Five air drills go up and down together on two columns. This part carries them. Datum: the middle drill's axis; x across the row, y along it.

- Drills: necks 38 mm in diameter and 29 mm long, at y = 0, ±58 and ±116. A separate strip, 312 mm long and 30 mm high, grips them from the +x side, from x = 0.5 to 35, with M5 screws at y = ±29, ±87 and ±145, 6.5 and 23.5 mm above the underside.
- Columns at y = ±215: bushes 35 mm outside, with flanges on top and M5 screws at x = ±26.
- Two rods with M16 ends hang below at x = 0, y = -257 and +173.
- An air cylinder pushes with up to 754 N through an M12 stud at x = -60, y = 0; its joint is 30 mm across.
- The load can come back through the rods alone.
- 20 a year; keep it light.

The part is a 30 mm plate, as thick as the drill necks need. Its outline runs from y = -277 to +250, because the rods sit off-centre and the front one needs metal round it.

On the +x side a pocket takes the strip. Plate and strip each hold half of every 38 mm bore, with a 1 mm gap so that the twelve M5 screws really grip. A 36 mm wide lug reaches out to x = -82 for the cylinder's M12 stud.

The weakest section is beside a drill, where 16 x 30 mm remains. With 754 N carried by the rods, the moment at y = -58 is 303 N x 199 mm = 60 N m. Over 2,400 mm³ that is 25 MPa. The cylinder's 60 mm offset adds a twist of 45 N m, which the column bushes take up; even if all of it passed through this one section, its shear would be 24 MPa. Together that is an equivalent stress of 49 MPa, low for 6061-T6 even without the strip's help.

Milling suits 20 a year and bores the column seats true to each other. Inner corners have a 6 mm radius for the cutter.

CAD program (CadQuery, mm):

```python
"""Right drill head."""

import cadquery as cq

LEAD = 0.5  # lead-in of seats and shaft ends

COLUMN_Y = 215
CYLINDER_OFF = 60
TOOL_PITCH, TOOL_NECK = 58, 38
TOOL_Y = [TOOL_PITCH * k for k in range(-2, 3)]  # the machine's screwdrivers, on plates of their own, have the same pitch, so that each screw has its pilot hole
HEAD_T = 30
HEAD_W = 70
HEAD_Y = (-277, 250)
LUG_W = 36
LUG_L = 82
MILL_R = 6
STRIP_L, STRIP_GAP = 312, 1
PINCH = [(TOOL_PITCH * (k - 2.5), z) for k in range(6) for z in (6.5, 23.5)]
ROD = 16
ROD_OFF = 42
ROD_Y = [side * COLUMN_Y - ROD_OFF for side in (-1, 1)]
HEAD_BUSH = (35, 65)
BUSH_SCREW = 26


(y0, y1), half, notch, lug = HEAD_Y, HEAD_W / 2, STRIP_L / 2 + 0.2, LUG_W / 2
outline = [(half, y0), (-half, y0), (-half, -lug), (-LUG_L, -lug), (-LUG_L, lug), (-half, lug), (-half, y1), (half, y1),
           (half, notch), (-STRIP_GAP / 2, notch), (-STRIP_GAP / 2, -notch), (half, -notch)]

plate = cq.Workplane("XY").polyline(outline).close().extrude(HEAD_T)

# lug and strip notch corners
plate = plate.edges("|Z and <X").fillet(2)
plate = (
    plate.edges("|Z")
    .edges(cq.selectors.BoxSelector((-half - 1, -lug - 1, 0), (-half + 1, lug + 1, HEAD_T)))
    .fillet(MILL_R)
)
plate = (
    plate.edges("|Z")
    .edges(cq.selectors.BoxSelector((-STRIP_GAP / 2 - 1, -notch - 1, 0), (-STRIP_GAP / 2 + 1, notch + 1, HEAD_T)))
    .fillet(MILL_R)
)

# tools, column bushes and their screws, hanger rods, cylinder
bush_seat = HEAD_BUSH[0] + 0.02
plate = (
    plate.copyWorkplane(cq.Workplane("XY", origin=(0, 0, HEAD_T)))
    .pushPoints([(0, y) for y in TOOL_Y])
    .hole(TOOL_NECK)
    .pushPoints([(0, -COLUMN_Y), (0, COLUMN_Y)])
    .cskHole(bush_seat, bush_seat + 2 * LEAD, 90)
    .rarray(2 * BUSH_SCREW, 2 * COLUMN_Y, 2, 2)
    .hole(5, 15)
    .pushPoints([(0, y) for y in ROD_Y])
    .hole(ROD)
    .pushPoints([(-CYLINDER_OFF, 0)])
    .hole(12)
)

# pinch screws of the strip
plate = plate.copyWorkplane(cq.Workplane("YZ")).pushPoints(PINCH).hole(5, 15)

result = plate
```
